Each rotor of a tethered quadcopter is braced from below by a strut, and this is the one of the left hand. It starts on the flat vertical face of a post, 50.8 mm wide, which faces -y; take the origin at the middle of that face. It ends on the wall of a vertical cup of 140 mm diameter, whose axis stands at x = 580, y = -699.6 mm. The strut aims at that axis and meets the wall at z = 626 mm, with 25 mm free above this point and 26 mm below. Rotor lift pulls it with up to 2.4 kN, and blades pass 83 times a second. Two hydraulic hoses of 22 mm and a drain hose of 11 mm hang under it from one strap, 377 mm along from the post. Both ends are welded; four are needed a year.

Pull alone would allow a light tube: 2.4 kN on 38.1 × 3.25 mm gives 7 MPa. Vibration and room decide the size.

The strut is 1,047 mm long. Bare, and with its ends taken as hinged, a 38.1 mm tube first bends at about 90 Hz, above the 83 Hz of the blades. A 31.75 mm tube would be at about 73 Hz. A larger one has no room: the slanting cut of the 38.1 mm tube already covers 49.5 of the post's 50.8 mm, and 23.8 mm above and below the axis at the cup.

The hoses use up that margin. The tube weighs 1.0 kg; with about 1 kg of full hose riding on the strap, the hinged figure falls to about 55 Hz, while wholly rigid ends would give about 120 Hz. The welded strut lies somewhere between, so it is not shown to clear the blades' 83 Hz. Before the first flight, tap it with the filled hoses strapped on; if it rings below 90 Hz, the strap must move toward the post, where the tube hardly swings, until it rings higher.

It is sawn from 6061-T6 tube. The foot is a plain slanting cut for the flat post, and the other end is coped to the cup's 70 mm radius. A 3.2 mm hole on the underside lets weld gas out.

The part in build123d (millimetres):

```python
"""Left arm strut."""

import math
from dataclasses import dataclass
from build123d import *

HIGH = (Align.CENTER, Align.CENTER, Align.MAX)
X, Y, Z = Vector(1, 0, 0), Vector(0, 1, 0), Vector(0, 0, 1)
SIDES = (-1, 1)
TUBE = 38.1
SQUARE = 50.8
WALL = 3.25
SQUARE_CORNER = 2
EAR_LAND = 1.5  # blunt tip of a saddle cut
VENT_D, VENT_AT = 3.2, 150  # lets the weld gas out of a closed tube
EDGE_BREAK = 0.4
HUB = 1050  # rotor axes from the middle, along x and y
POST_X = 470
POST_Y = 325
TOP_Z = 950
STRUT_FOOT_Z, STRUT_TOP_Z = 280, 906
POST_OUT_Y = POST_Y + SQUARE / 2
CUP_D = 140


def seat(at, way):
    """A place whose z points along way."""
    return Plane(Vector(at), z_dir=Vector(way)).location


def bore(place, d, depth):
    """A hole that goes in at a place, against its z."""
    with Locations(place):
        Cylinder(d / 2, depth, align=HIGH, mode=Mode.SUBTRACT)


@dataclass(frozen=True)
class End:
    """Where a tube's axis ends: on a flat face square to way, or, with a radius, on a tube or cup that lies along way through centre."""

    at: tuple
    way: Vector
    radius: float = 0
    centre: tuple = None


@dataclass(frozen=True)
class Member:
    """A length of stock in the frame. As a piece it lies along x from its start, with up as its z."""

    start: End
    end: End
    size: float = TUBE
    shape: str = "tube"
    up: Vector = Z
    vented: bool = True
    chamfered: bool = False

    @property
    def length(self):
        return (Vector(self.end.at) - Vector(self.start.at)).length

    @property
    def plane(self):
        along = (Vector(self.end.at) - Vector(self.start.at)).normalized()
        return Plane(self.start.at, x_dir=along, z_dir=self.up - along * self.up.dot(along))

    def cuts(self):
        """For each end, in the piece: the saw's plane, facing into the tube, and the saddle as (centre, axis, radius) or None."""
        local, found = self.plane.to_local_coords, []
        for end, inward in ((self.start, X), (self.end, -X)):
            at, way = local(Vector(end.at)), local(self.plane.origin + end.way)
            saddle, normal = None, way
            if end.radius:
                centre = local(Vector(end.centre or end.at))
                toward = (inward - way * inward.dot(way)).normalized()
                across, widest = way.cross(toward), end.radius - 0.5
                sides = [max(-widest, min(widest, (at - centre).dot(across) + s * (self.size / 2 - EAR_LAND))) for s in SIDES]
                ears = [centre + across * s + toward * math.sqrt(end.radius**2 - s**2) for s in sides]
                saddle, at, normal = (centre, way, end.radius), ears[0], (ears[1] - ears[0]).cross(way).normalized()
            found.append((Plane(at, z_dir=normal * math.copysign(1, normal.dot(inward))), saddle))
        return found


def frame_tube(member):
    size, spare = member.size, 2 * CUP_D
    with BuildPart() as tube:
        with BuildSketch(Plane.YZ.offset(-spare)):
            if member.shape == "tube":
                Circle(size / 2)
                Circle(size / 2 - WALL, mode=Mode.SUBTRACT)
            else:
                RectangleRounded(size, size, SQUARE_CORNER)
                Rectangle(size - 2 * WALL, size - 2 * WALL, mode=Mode.SUBTRACT)
        extrude(amount=member.length + 2 * spare)
        for saw, saddle in member.cuts():
            split(bisect_by=saw)
            if member.chamfered:
                chamfer(tube.faces().sort_by(Axis(saw.origin, saw.z_dir))[0].outer_wire().edges(), EDGE_BREAK)
            if saddle:
                centre, axis, radius = saddle
                with Locations(seat(centre, axis)):
                    Cylinder(radius, spare, mode=Mode.SUBTRACT)
        if member.vented:
            bore(seat((VENT_AT, 0, -size / 2), -Z), VENT_D, 2 * WALL)
    return tube.part


def on_cup(root, aside=0, z=TOP_Z):
    """The end of an arm tube that comes from root and aims aside of the rotor's axis, at height z on the cup's wall."""
    hub, level = Vector(HUB, HUB, TOP_Z), Vector(root[0], root[1], TOP_Z)
    aim = (hub - level).normalized().rotate(Axis.Z, math.degrees(math.asin(aside / (hub - level).length)))
    wall = hub + Z.cross(aim) * aside - aim * math.sqrt((CUP_D / 2) ** 2 - aside**2)
    return End((wall.X, wall.Y, z), Z, CUP_D / 2, (HUB, HUB, z))


STRUT_ROOT = (POST_X, POST_OUT_Y, STRUT_FOOT_Z)
STRUT = Member(End(STRUT_ROOT, Y), on_cup(STRUT_ROOT, z=STRUT_TOP_Z))
part = frame_tube(STRUT)

with BuildPart() as piece:
    add(part)
    mirror(about=Plane.XZ, mode=Mode.REPLACE)

result = piece.part
```
